- Backbone of a humanoid's right hand: joins wrist, four fingers and thumb.
- Datum: wrist centre. x toward the palm, y toward the little finger, z up the forearm; mm.
- Wrist tang: face at x 9, y ±12.5, z -20 to -30; two M3 at y ±8, z -25.5.
- Finger bases seat at x 9: 2.9 mm screws at y ±8.4 and ±25.2, z -91; 2 mm pegs at y ±2.8 (z -86.7), ±13.8 (-86.3), ±19.3 (-87.2). Index and little finger each have a second peg at y ±30.2 (z -86.0), which stands free beside the frame: its edge there must stay within y ±29.
- Thumb shaft parallel to z at x 4, y -24. Its hub fills z -45 to -30 and swings 90°. Journals 5 mm below, 4 mm above, in flanged bushes 7 mm outside.
- Thumb servo seats at x 9, top at z -50; M2 at y -14.5, z -55 and -67.
- Palm and back shells: 2.9 mm screws through at y 4 and 15.5, z -37.
- Load: 2 kg at z -75, any direction.
- 150 a year, indoors.

Wrist, fingers and thumb servo seat on one plane at x 9, so the frame is a flat plate with two lugs for the thumb, milled in one piece from 7075 and anodised. At 150 a year a casting tool wouldn't pay, and the bores need machining anyway.

The plate is 3 mm thick. Its weakest section is beside the thumb, where a bay cut back to y -5.5 lets the hub swing and two screw holes leave 18 mm of width. With the palm level, 19.6 N acts 38 mm away: 745 N mm over 27 mm³ gives 28 MPa, so there is ample reserve for knocks.

The lugs are 5 mm thick and stand 10.2 mm off the plate, which leaves 1.7 mm round the 7 mm bores, but only 1.5 mm toward the palm, where the lugs overhang the plate's edge. Both bores are drilled and reamed in one stroke, so the two bushes line up and the shaft doesn't bind.

CAD program (CadQuery, mm):

```python
"""Right hand frame."""

import math
import cadquery as cq

CLEAR = {2: 2.4, 2.5: 2.9, 3: 3.4, 4: 4.5, 5: 5.5, 6: 6.6}  # ISO 273 medium
FORK_LUG = 7.5
HAND_FACE = 20
FLANGED_BUSHES = {4: (7, 4, 10), 5: (7, 5, 11), 8: (10, 5.5, 15)}
HAND_PLATE = (-12, -9)
HAND_BOLTS = [(-8, -25.5), (8, -25.5)]
KNUCKLE_Z, FINGERS = -108, {"index": (-27, -6), "middle": (-9, -2), "ring": (9, 2), "little": (27, 6)}  # y and splay
THUMB_X = -4
THUMB_Y = -24
THUMB_Z = -45
THUMB_HUB = 15
THUMB_LUG = 5
THUMB_JOURNALS = (5, 4)
THUMB_SERVO_BOLTS = [(-14.5, -55), (-14.5, -67)]
HAND_SHELL_POSTS = [(4, -37), (15.5, -37)]


def outline(workplane, *corners):
    """A polygon through corners (u, v) or (u, v, radius); the first corner is sharp."""
    sketch = workplane.moveTo(*corners[0])
    for a, b, c in zip(corners, corners[1:], corners[2:] + corners[:1]):
        if len(b) == 2:
            sketch = sketch.lineTo(*b)
            continue
        here, radius = cq.Vector(*b[:2]), b[2]
        back = (cq.Vector(*a[:2]) - here).normalized()
        on = (cq.Vector(*c[:2]) - here).normalized()
        half = back.getAngle(on) / 2
        reach = radius / math.tan(half)
        start, end = here + back * reach, here + on * reach
        middle = here + (back + on).normalized() * (radius / math.sin(half) - radius)
        sketch = sketch.lineTo(start.x, start.y).threePointArc((middle.x, middle.y), (end.x, end.y))
    return sketch.close()


FINGER_SCREW_Z = 17
FINGER_PEGS = [(-5.5, 21.5), (5.5, 21.5)]
FINGER_PLACES = {
    name: cq.Location(cq.Vector(0, y, KNUCKLE_Z), cq.Vector(1, 0, 0), splay) for name, (y, splay) in FINGERS.items()
}


def on_fingers(*spots):
    """Spots (y, z) of a finger's base, for all four in the hand's frame."""
    return [
        (place * cq.Location(cq.Vector(0, *spot))).toTuple()[0][1:]
        for place in FINGER_PLACES.values()
        for spot in spots
    ]


FINGER_SCREWS = on_fingers((0, FINGER_SCREW_Z))
PALM_SCREWS = FINGER_SCREWS + HAND_SHELL_POSTS


def make_left_hand_frame():
    """A plate from the wrist to the fingers, with two lugs for the thumb and a bay between them for its swing."""
    (under, face), end, upper = HAND_PLATE, KNUCKLE_Z + 10, THUMB_Z + THUMB_HUB
    thickness = face - under
    frame = (
        outline(
            cq.Workplane("YZ", origin=(under, 0, 0)),
            (-FORK_LUG, -HAND_FACE),
            (FORK_LUG, -HAND_FACE),
            (17, -25, 6),
            (22, -50, 20),
            (29, -84, 10),
            (29, end, 3),
            (-29, end, 3),
            (-29, -84, 10),
            (-22, -70, 10),
            (-22, THUMB_Z),
            (-5.5, THUMB_Z, 3.5),
            (-5.5, upper, 3.5),
            (-22, upper),
            (-22, upper + THUMB_LUG),
            (-14, upper + THUMB_LUG),
        )
        .extrude(thickness)
        .pushPoints(PALM_SCREWS + HAND_BOLTS)
        .circle(CLEAR[3] / 2)
        .cutBlind(thickness)
        .pushPoints(on_fingers(*FINGER_PEGS))
        .circle(2.1 / 2)
        .cutBlind(thickness)
        .pushPoints(THUMB_SERVO_BOLTS)
        .circle(2 / 2)
        .cutBlind(thickness)
    )
    for z in (THUMB_Z - THUMB_LUG, upper):
        lug = cq.Workplane("XY", origin=(face, THUMB_Y - 5.2, z)).box(
            THUMB_X + 5.2 - face, -14 - (THUMB_Y - 5.2), THUMB_LUG, centered=False
        )
        frame = frame.union(lug)
    bore = (
        cq.Workplane("XY", origin=(THUMB_X, THUMB_Y, THUMB_Z - THUMB_LUG))
        .circle(FLANGED_BUSHES[THUMB_JOURNALS[0]][0] / 2)
        .extrude(THUMB_HUB + 2 * THUMB_LUG)
    )
    return frame.cut(bore)


piece = make_left_hand_frame()

result = piece.mirror("YZ")
```
